- Covers the spring of a microscope's slide finger and keeps the finger from tipping. It turns 30° with the finger.
- Datum: the pivot's axis; z = 0 on top of the fixed pivot plate, which is 19.2 mm wide and 3 mm thick.
- Under the plate lies the finger, a disc 18 mm across with a blade 67 mm long. The blade's tip hangs 0.2 mm above the stage and must not scrape it.
- Stud: turns with the finger and ends in an M4 x 0.35 thread, z = 4.7 to 6.4.
- Spring: 14 mm outside; its top is at z = 4.25.
- The plate's screw heads begin 12.9 mm from the axis and must stay within reach.
- End float between cap and plate: 0.03 mm, set at assembly.
- Touched by fingers, wiped with ethanol. Yearly need: 4,000.

The cap is a round cup with a thread on its axis, and its rim must run true to that thread. It is therefore turned from 6061-T6 and tapped.

The rim does the work. It is 19.5 mm across, just wider than the plate beneath, and runs 0.03 mm above it. If the finger is pushed up or down, rim and disc meet the plate on opposite sides, about 19 mm apart. The tip, 76 mm from the disc's far edge, then moves only 0.03 / 19 x 76 = 0.12 mm, and stays off the stage. A narrow nut on the stud would let it dip further.

Inside, the cup is 15 mm across, which leaves 0.5 mm round the spring. The wall is 2.25 mm thick. The top is 2.5 mm thick and threaded right through, so all 1.7 mm of the stud's thread engages, and the cap can be screwed down until the float is right and then locked.

The outside stays clear of the plate's screws. The upper edge is bevelled.

CAD program (FreeCAD, mm):

```python
"""Finger cap. Here z = 0 is the stage's top face, 4.4 mm below the top of the pivot plate, the brief's datum."""

import FreeCAD as App
import Part
from FreeCAD import Vector

EDGE = 0.25  # breaks the square corners that a tool reaches from an end

HOLDER_TOP = 1.4
PIVOT_T, FLOAT = 3, 0.03  # the cap is screwed down to this end float and thread-locked
PIVOT_TOP, CAP_CEILING, CAP_TOP = [HOLDER_TOP + PIVOT_T + z for z in (0, 4.3, 6.8)]

bottom = PIVOT_TOP + FLOAT
outer = [
    (19.5 / 2 - EDGE, bottom),
    (19.5 / 2, bottom + EDGE),
    (19.5 / 2, CAP_CEILING + 1),
    (15.5 / 2, CAP_TOP),
]
inner = [
    (15 / 2 + EDGE, bottom),
    (15 / 2, bottom + EDGE),
    (15 / 2, CAP_CEILING),
    (4 / 2, CAP_CEILING),
    (4 / 2, CAP_TOP - EDGE),
    (4 / 2 + EDGE, CAP_TOP),
]

points = [Vector(r, 0, z) for r, z in outer + inner[::-1]]
profile = Part.Face(Part.makePolygon(points + points[:1]))

result = profile.revolve(Vector(0, 0, 0), Vector(0, 0, 1), 360)
Part.show(result)
```
